Between a reducer and a robot's forearm, which turns in a bearing of its own, a sliding coupling passes up to 54 N m but no side load; this is the half on the reducer, 60 a year. The reducer's output face is the datum: 54 mm across, with eight M3 threads and two 4 mm dowels on a 40 mm circle, the dowels opposite each other, midway between threads and standing out 4 mm, and cables coming out of a 12 mm tube in the middle. A greased bronze cross lies from 4 to 8 mm above that face, with notches 8.02 mm wide, milled to suit this half's finished dogs, that are open outward from a radius of 15.3 mm, and the housing leaves 58 mm across.

The torque leaves through two opposite dogs that slide in the cross. I mill disc and dogs from one block of 7075, and hard anodise it because the dogs rub on bronze. The dowels' 4.03 mm holes are plugged meanwhile, since a layer of 0.05 mm would narrow them to 3.98 mm.

The disc is 54 mm across and fills the 4 mm under the cross. The dogs rise another 4 mm, are 8 mm wide and reach from 17 to 26.3 mm in radius. At 54 N m each pushes with 54 / (2 x 0.0217) = 1.25 kN, on a flank that is flat for 7.3 x 4 mm between its 1 mm corner rounds: 43 MPa, moderate for a greased joint that slides only a little.

Six M3 screws hold the disc, countersunk so that the cross can lie flat on it. The other two threads are under the dogs and stay empty. The two dowels fix its angle and help with the torque. A 14 mm bore lets the cables through.

CAD program (build123d, mm):

```python
"""Coupling driver 17. z = 0 is the reducer's flange seat; its output face lies at z = 20, and the dogs point up."""

import math
from collections import namedtuple
from build123d import *

CLEAR = {3: 3.4, 4: 4.5, 5: 5.5, 6: 6.6, 8: 9, 10: 11}
LEAD = 0.5  # lead-in of bores and spigots
Drive = namedtuple("Drive", "size ratio od flange pcd screws m body depth out end bore outd opcd outs ind ipcd im motor stack coil gap rotor rim can tube guide pin")
SIZE_17 = Drive(17, 120, 78, 7, 71, 8, 3, 64, 28.5, 20, 35.5, 14, 54, 40, 8, 26, 20, 3, 50, 14, 4, 35, 26, 1.6, 63, 12, 18, 4)
SIZE_25 = Drive(25, 160, 110, 9, 101, 8, 4, 90, 27.5, 21, 33.5, 29, 76, 57, 8, 42, 35.5, 3, 70, 18, 5, 51, 40, 2, 85, 20, 27, 5)
Coupling = namedtuple("Coupling", "t dog inner")  # thickness of the driver and of the cross, a dog's width, and the radius at which it begins
COUPLINGS = {SIZE_17: Coupling(4, 8, 17), SIZE_25: Coupling(5, 12, 25)}
UP = (0, 0, 1)
DOWN = (0, 0, -1)


def spoke(r, angle, centre=(0, 0)):
    return centre[0] + r * math.cos(math.radians(angle)), centre[1] + r * math.sin(math.radians(angle))


def polar(d, count, start=0, centre=(0, 0)):
    return [spoke(d / 2, start + 360 * k / count, centre) for k in range(count)]


def level(points, z):
    return [(x, y, z) for x, y in points]


def closed(runs):
    """A face from arcs (start, middle, end) and points (point,), joined in turn by lines."""
    edges = []
    for run, after in zip(runs, runs[1:] + runs[:1]):
        if len(run) == 3:
            edges.append(Edge.make_three_point_arc(*run))
        if (after[0] - run[-1]).length > 1e-6:
            edges.append(Edge.make_line(run[-1], after[0]))
    face = Face(Wire(edges))
    return face if face.normal_at().Z > 0 else -face


def outline(*points, bevel=False):
    """A polygon; a third number rounds that corner, or chamfers it."""
    at, runs = [Vector(*p[:2]) for p in points], []
    for k, p in enumerate(points):
        a, b = (at[k - 1] - at[k]).normalized(), (at[(k + 1) % len(at)] - at[k]).normalized()
        half, r = math.acos(max(-1, min(1, a.dot(b)))) / 2, p[2] if len(p) > 2 else 0
        if not r:
            runs.append((at[k],))
        elif bevel:
            runs += [(at[k] + a * r,), (at[k] + b * r,)]
        else:
            runs.append((at[k] + a * r / math.tan(half), at[k] + (a + b).normalized() * (r / math.sin(half) - r), at[k] + b * r / math.tan(half)))
    return closed(runs)


def slab(x0, x1, y0, y1, r=0, bevel=False):
    return outline((x0, y0, r), (x1, y0, r), (x1, y1, r), (x0, y1, r), bevel=bevel)


def disc(d, at=(0, 0)):
    return Face(Wire.make_circle(d / 2, Plane(origin=(*at[:2], 0))))


def turn(face, angle):
    return face.rotate(Axis.Z, angle)


def pad(faces, z0, z1, on=Plane.XY, mode=Mode.ADD):
    with BuildSketch(on.offset(min(z0, z1))) as sketch:
        add(faces)
    extrude(sketch.sketch, amount=abs(z1 - z0), dir=on.z_dir, mode=mode)


def turned(*points, on=Plane.XY, mode=Mode.ADD, bevel=True):
    """Revolves the half section (radius, z, chamfer or round) about the plane's normal."""
    with BuildSketch(Plane(on.origin, on.x_dir, -on.y_dir)) as section:
        add(outline(*points, bevel=bevel))
    revolve(section.sketch, Axis(on.origin, on.z_dir), mode=mode)


def seat(d, mouth, floor, on=Plane.XY, at=(0, 0)):
    """A bore with a lead-in at its mouth."""
    lead = math.copysign(LEAD, floor - mouth)
    turned((0, mouth), (d / 2 + LEAD, mouth), (d / 2, mouth + lead), (d / 2, floor), (0, floor), on=Plane(on.from_local_coords((*at, 0)), on.x_dir, on.z_dir), mode=Mode.SUBTRACT)


def mouths(points, way):
    return Locations(*[Plane(p, z_dir=-Vector(way)).location for p in points])


def drill(points, d, depth, way=DOWN):
    with mouths(points, way):
        Cylinder(d / 2, depth, align=(Align.CENTER, Align.CENTER, Align.MAX), mode=Mode.SUBTRACT)


def countersink(points, m, depth, way=DOWN, sink=0):
    drill(points, CLEAR[m], depth, way)
    with mouths(points, way):
        Cone(CLEAR[m] / 2, 1.12 * m + sink, 1.12 * m + sink - CLEAR[m] / 2, align=(Align.CENTER, Align.CENTER, Align.MAX), mode=Mode.SUBTRACT)


def output_bolts(j):
    return polar(j.opcd, j.outs)


def output_pins(j):
    return polar(j.opcd, 2, 90 + 180 / j.outs)


def pin_holes(j, z, depth):
    """For the dowels in a reducer's output, which lies at z."""
    drill(level(output_pins(j), z), j.pin + 0.03, depth, UP)


def driver_bolts(j):
    """None under the dogs."""
    return [(x, y) for x, y in output_bolts(j) if abs(y) > 1]


def dogs(j, angle):
    c = COUPLINGS[j]
    return [turn(slab(c.inner, j.outd / 2 - 0.7, -c.dog / 2, c.dog / 2, 1), angle + a) for a in (0, 180)]


j = SIZE_17

t = COUPLINGS[j].t
with BuildPart() as driver:
    pad(disc(j.outd), j.out, j.out + t)
    pad(dogs(j, 0), j.out + t, j.out + 2 * t)
    seat(j.tube + 2, j.out + t, j.out)
    countersink(level(driver_bolts(j), j.out + t), j.m, t)
    pin_holes(j, j.out, t)

result = driver.part
```
